This piece carries a 0.8 kg, 3.5-inch drive in a server tray and joins it to the plastic front. Datum: mid-width, mid-height; y runs into the bay, with the drive's connector end at y = 147.5.

- Drive: 101.6 wide, 26.1 high; side holes at y = 17.4 and 119, z = -6.7, for 100° screw heads 6 across and 0.8 high.
- Bay channels: 105.6 apart. The connector end stays open.
- Front assembly seats at y = -4.4: 2.2 mm screws at x = 0 and ±41.5; 2 mm dowels at (-46.2, 0) and (45.2, 6.5).
- Air blocks 19.6 high: 14.6 wide at x = ±10, 19.6 wide at ±29.1.
- A leaf spring each side, 8.4 wide at z = -2.55, crosses the wall at y = 87, flexes through it between y = 50 and 75, and is located at y = 92.5 and 99.
- Contact fingers: crests at z = ±14.2, to be guarded from crushing at x = ±12.7 and ±42.2; side tips 4.2 wide at z = ±6.4 reach y = 0.2.
- 200,000 a year, earthed, indoors.

With 2 mm between drive and channel, the sides have to be thin, stiff and conductive. I use 1 mm DC01, stamped in a progressive die and then zinc plated. One strip bends into a U, 102.2 mm inside and 104.2 outside.

The drive holes are 4.5 mm with a 6.2 mm, 100° countersink. It is 0.71 mm deep, so a 0.29 mm land remains and the head lies just under the face. Two half-sheared pegs a side locate each leaf, which passes through a 2.6 mm slot and flexes in a 25.5 mm window.

Plain windows in the cross plate match the air blocks, and the metal between and beside them takes the screws. Four lugs along each edge stand to z = ±13.4, so a finger can be pressed 0.8 mm before they take over.

The side fingers need slots 4.8 mm high that run round the corners. These leave 14 mm of height there: 3 N at a rail's tip gives about 190 MPa. The weakest section is the cross plate at its windows, with 2 mm above and 2 mm below them. If the bare frame's rails are squeezed or spread with 3 N at their tips, those strips see 3 x 151.4 / (4 x 1² / 6), about 680 MPa, far past DC01's yield of at most 280 MPa, and the frame stays bent. Until the front is screwed on, it must be packed and held so that nothing presses on the rails' tips. The drive must brace the rails in use.

The part in FreeCAD (millimetres):

```python
"""Frame."""

import math

import FreeCAD as App
import Part
from FreeCAD import Vector

DRIVE_W, HEIGHT, DRIVE_PITCH, DRIVE_HOLE_UP, DRIVE_HOLE_END = 101.6, 26.1, 101.6, 6.35, 28.5
DRIVE_HOLE_D, SINK_D, SINK_ANGLE = 4.5, 6.2, 100  # the hole is wide, so that a land stays under the cone
FRAME_T, FRAME_R = 1, 1
RAIL_IN = DRIVE_W / 2 + 0.3
RAIL_OUT = RAIL_IN + FRAME_T
TAIL_H, STEP_Y, RAIL_END = 19.8, 97, 147.5
RAIL_LOW = -HEIGHT / 2  # level with the drive's base
TIP_R, STEP_R, CUT_R, NECK_R = 2, 1.5, 0.5, 0.4
PLATE_Y, PLATE_H, NECK_Y = -4.4, 23.6, -1.5  # the cross plate's front face and height; the rails rise behind NECK_Y
RAIL_EDGE = [(NECK_Y, -PLATE_H / 2, NECK_R), (NECK_Y, RAIL_LOW, NECK_R), (RAIL_END, RAIL_LOW, TIP_R), (RAIL_END, RAIL_LOW + TAIL_H, TIP_R),
             (STEP_Y, RAIL_LOW + TAIL_H, CUT_R), (STEP_Y, -RAIL_LOW, STEP_R), (NECK_Y, -RAIL_LOW, NECK_R), (NECK_Y, PLATE_H / 2, NECK_R)]
DRIVE_HOLES = [(RAIL_END - DRIVE_HOLE_END - k * DRIVE_PITCH, RAIL_LOW + DRIVE_HOLE_UP) for k in (0, 1)]
LEAF_Z, PASS_Y, PASS_W = RAIL_LOW + 10.5, 87, 2.6
SIDE_FINGER_Z, SIDE_FINGER_W = 6.4, 4.2
CORNER_SLOT_X, CORNER_SLOT_Y, CORNER_SLOT_H = 49, 2.5, SIDE_FINGER_W + 0.6  # under each side finger its window runs on round the corner
RAIL_WINDOWS = [  # from y, to y, middle z, height, corner radius
    (50, 75.5, LEAF_Z, 9.2, 1),  # the leaf's elbow
    (PASS_Y - PASS_W / 2, PASS_Y + PASS_W / 2, LEAF_Z, 9.2, CUT_R),  # the leaf passes through
]
RELIEF_D, RELIEF_PITCH, RELIEF_ROW = 1.1, 3.3, 5.3  # small holes round the leaf's seat
BRIDGE_Y, SEAT_Y = 77.5, 90
RELIEFS = [(y + k * RELIEF_PITCH, LEAF_Z + row * RELIEF_ROW) for y, columns, rows in [
    (BRIDGE_Y, (0, 1, 2), (-1, 0, 1)), (BRIDGE_Y, (0.5, 1.5), (-0.5, 0.5)), (SEAT_Y, range(5), (-1, 1)),
    (SEAT_Y, (0.5, 1.5, 2.5), (-0.5, 0.5)), (SEAT_Y, (4,), (-1 / 3, 1 / 3))] for k in columns for row in rows]
TAIL_Z = RAIL_LOW + TAIL_H / 2
GAUGE_HOLES = [
    (57, RAIL_LOW + 3.2, 2.6), (131.5, RAIL_LOW + 4, 2.6), *[(143, TAIL_Z + z, 2.4) for z in (-5.7, 5.7)],
    *[(138, TAIL_Z + z, RELIEF_D) for z in (-5.7, 0, 5.7)], *[(y, TAIL_Z, RELIEF_D) for y in (141.6, 145.2)],
]
LUG_W, LUG_R, LUG_TIP_R, LUG_TOP, LUG_END = 2.2, 0.5, 0.8, 13.4, -1  # guards that keep the fingers from being crushed
VENT = 4.6
VENT_WEB = 0.4
VENT_ROWS = 4
POST_W = 2
MIDDLE_POST_W = 5.4
VENT_PITCH = VENT + VENT_WEB
POST_X = MIDDLE_POST_W / 2 + 3 * VENT_PITCH - VENT_WEB + POST_W / 2
PLATE_WINDOWS = [  # middle x, columns of vents
    (s * (POST_X + side * (POST_W + columns * VENT_PITCH - VENT_WEB) / 2), columns) for s in (1, -1) for side, columns in ((-1, 3), (1, 4))]
PLATE_WINDOW_H = VENT_ROWS * VENT_PITCH - VENT_WEB
SCREW_X = (-41.5, 0, 41.5)
SCREW_HOLE = 2.6
DOWEL_HOLE = 2.1
DOWELS = [(-46.2, 0, DOWEL_HOLE + 0.6), (45.2, 6.5, DOWEL_HOLE)]  # x, z, and the length of its hole
FRAME_EDGE = [(-RAIL_OUT, RAIL_END), *[(s * RAIL_OUT, PLATE_Y, FRAME_R + FRAME_T) for s in (-1, 1)], (RAIL_OUT, RAIL_END),
              (RAIL_IN, RAIL_END), *[(s * RAIL_IN, PLATE_Y + FRAME_T, FRAME_R) for s in (1, -1)], (-RAIL_IN, RAIL_END)]
LUG_EDGE = [(PLATE_Y, PLATE_H / 2 - 1), (PLATE_Y, LUG_TOP, LUG_R + FRAME_T), (LUG_END, LUG_TOP), (LUG_END, LUG_TOP - FRAME_T),
            (PLATE_Y + FRAME_T, LUG_TOP - FRAME_T, LUG_R), (PLATE_Y + FRAME_T, PLATE_H / 2 - 1)]
LEAF_T = 0.3
PEG_Y, PEG_D = (92.5, 99), 1.8  # half-sheared from the rail and flush with the leaf, which they locate for welding
FINGERS, ROW_W, FINGER_W = 24, 100, 2.9
FINGER_PITCH = (ROW_W - FINGER_W) / (FINGERS - 1)
LUG_X = [k * FINGER_PITCH for k in (-10, -3, 3, 10)]
X, Y, Z = Vector(1, 0, 0), Vector(0, 1, 0), Vector(0, 0, 1)


def outline(u, v, corners, width):
    """A prism through corners, each with its radius if it is rounded, centred on the plane."""
    normal = u.cross(v)
    points = [u * c[0] + v * c[1] - normal * (width / 2) for c in corners]
    body = Part.Face(Part.makePolygon(points + points[:1])).extrude(normal * width)
    for a, b, *radius in corners:
        if radius:
            middle = u * a + v * b
            edge = min(body.Edges, key=lambda e: e.CenterOfMass.distanceToPoint(middle))
            body = body.makeFillet(radius[0], [edge])
    return body


def edges_along(shape, axis):
    """The shape's edges that run along the axis."""
    return [e for e in shape.Edges if abs(e.tangentAt(e.FirstParameter).dot(axis)) > 0.999]


def rounded_box(size, middle, axis, radius):
    """A box about its middle, with the edges along the axis rounded."""
    box = Part.makeBox(size.x, size.y, size.z, middle - size * 0.5)
    return box.makeFillet(radius, edges_along(box, axis))


def pins(points, diameter, x0, x1):
    """Cylinders along x at these points (y, z)."""
    return [Part.makeCylinder(diameter / 2, abs(x1 - x0), Vector(min(x0, x1), y, z), X) for y, z in points]


# the bent sheet, cut to the rails' outline
side = outline(Y, Z, [(PLATE_Y, -PLATE_H / 2), *RAIL_EDGE, (PLATE_Y, PLATE_H / 2)], 2 * RAIL_OUT)
frame = outline(X, Y, FRAME_EDGE, HEIGHT).common(side)

# the rails' windows and holes
for y0, y1, z, h, r in RAIL_WINDOWS:
    window = rounded_box(Vector(2 * RAIL_OUT + 2, y1 - y0, h), Vector(0, (y0 + y1) / 2, z), X, r)
    frame = frame.cut(window)
frame = frame.cut(pins(RELIEFS, RELIEF_D, -RAIL_OUT, RAIL_OUT))
for y, z, d in GAUGE_HOLES:
    frame = frame.cut(pins([(y, z)], d, 0, RAIL_OUT))
sink_depth = SINK_D / 2 / math.tan(math.radians(SINK_ANGLE / 2))
for s in (1, -1):
    for y, z in DRIVE_HOLES:
        start, inward = Vector(s * RAIL_OUT, y, z), Vector(-s, 0, 0)
        frame = frame.cut(Part.makeCylinder(DRIVE_HOLE_D / 2, 2 * FRAME_T, start, inward))
        frame = frame.cut(Part.makeCone(SINK_D / 2, 0, sink_depth, start, inward))

# the pegs, each with its dent behind it
pegs = [(y, LEAF_Z) for y in PEG_Y]
for s in (1, -1):
    frame = frame.fuse(pins(pegs, PEG_D, s * RAIL_OUT, s * (RAIL_OUT + LEAF_T)))
    frame = frame.cut(pins(pegs, PEG_D, s * RAIL_IN, s * (RAIL_IN + LEAF_T)))

# the cross plate's windows, and the holes for the bezel's screws and dowels
for x, columns in PLATE_WINDOWS:
    size = Vector(columns * VENT_PITCH - VENT_WEB, FRAME_T, PLATE_WINDOW_H)
    frame = frame.cut(rounded_box(size, Vector(x, PLATE_Y + FRAME_T / 2, 0), Y, CUT_R))
frame = frame.cut([Part.makeCylinder(SCREW_HOLE / 2, FRAME_T, Vector(x, PLATE_Y, 0), Y) for x in SCREW_X])
for x, z, length in DOWELS:
    r = DOWEL_HOLE / 2
    if length > DOWEL_HOLE:
        x0, x1 = x - length / 2 + r, x + length / 2 - r
        a, b = Vector(x0, PLATE_Y, z + r), Vector(x1, PLATE_Y, z + r)
        c, d = Vector(x1, PLATE_Y, z - r), Vector(x0, PLATE_Y, z - r)
        sides = [
            Part.LineSegment(a, b),
            Part.Arc(b, Vector(x1 + r, PLATE_Y, z), c),
            Part.LineSegment(c, d),
            Part.Arc(d, Vector(x0 - r, PLATE_Y, z), a),
        ]
        dowel = Part.Face(Part.Wire([g.toShape() for g in sides])).extrude(Y * FRAME_T)
    else:
        dowel = Part.makeCylinder(r, FRAME_T, Vector(x, PLATE_Y, z), Y)
    frame = frame.cut(dowel)

# the side fingers' windows round the corners
slot = Part.makeBox(
    RAIL_OUT + 1 - CORNER_SLOT_X, CORNER_SLOT_Y - PLATE_Y + 1, CORNER_SLOT_H,
    Vector(CORNER_SLOT_X, PLATE_Y - 1, -CORNER_SLOT_H / 2),
)
back = [e for e in edges_along(slot, X) if e.CenterOfMass.y > 0]
inner = [e for e in edges_along(slot, Y) if e.CenterOfMass.x < RAIL_IN]
slot = slot.makeFillet(CUT_R, back + inner)
for s in (1, -1):
    for turn in (0, 180):
        frame = frame.cut(slot.rotated(Vector(0, 0, 0), Y, turn).translated(Vector(0, 0, s * SIDE_FINGER_Z)))

# the lugs
lug = outline(Y, Z, LUG_EDGE, LUG_W)
lug = lug.makeFillet(LUG_TIP_R, [e for e in edges_along(lug, Z) if e.CenterOfMass.y > LUG_END - 0.01])
for x in LUG_X:
    for turn in (0, 180):
        frame = frame.fuse(lug.rotated(Vector(0, 0, 0), Y, turn).translated(Vector(x, 0, 0)))

result = frame.removeSplitter()
Part.show(result)
```
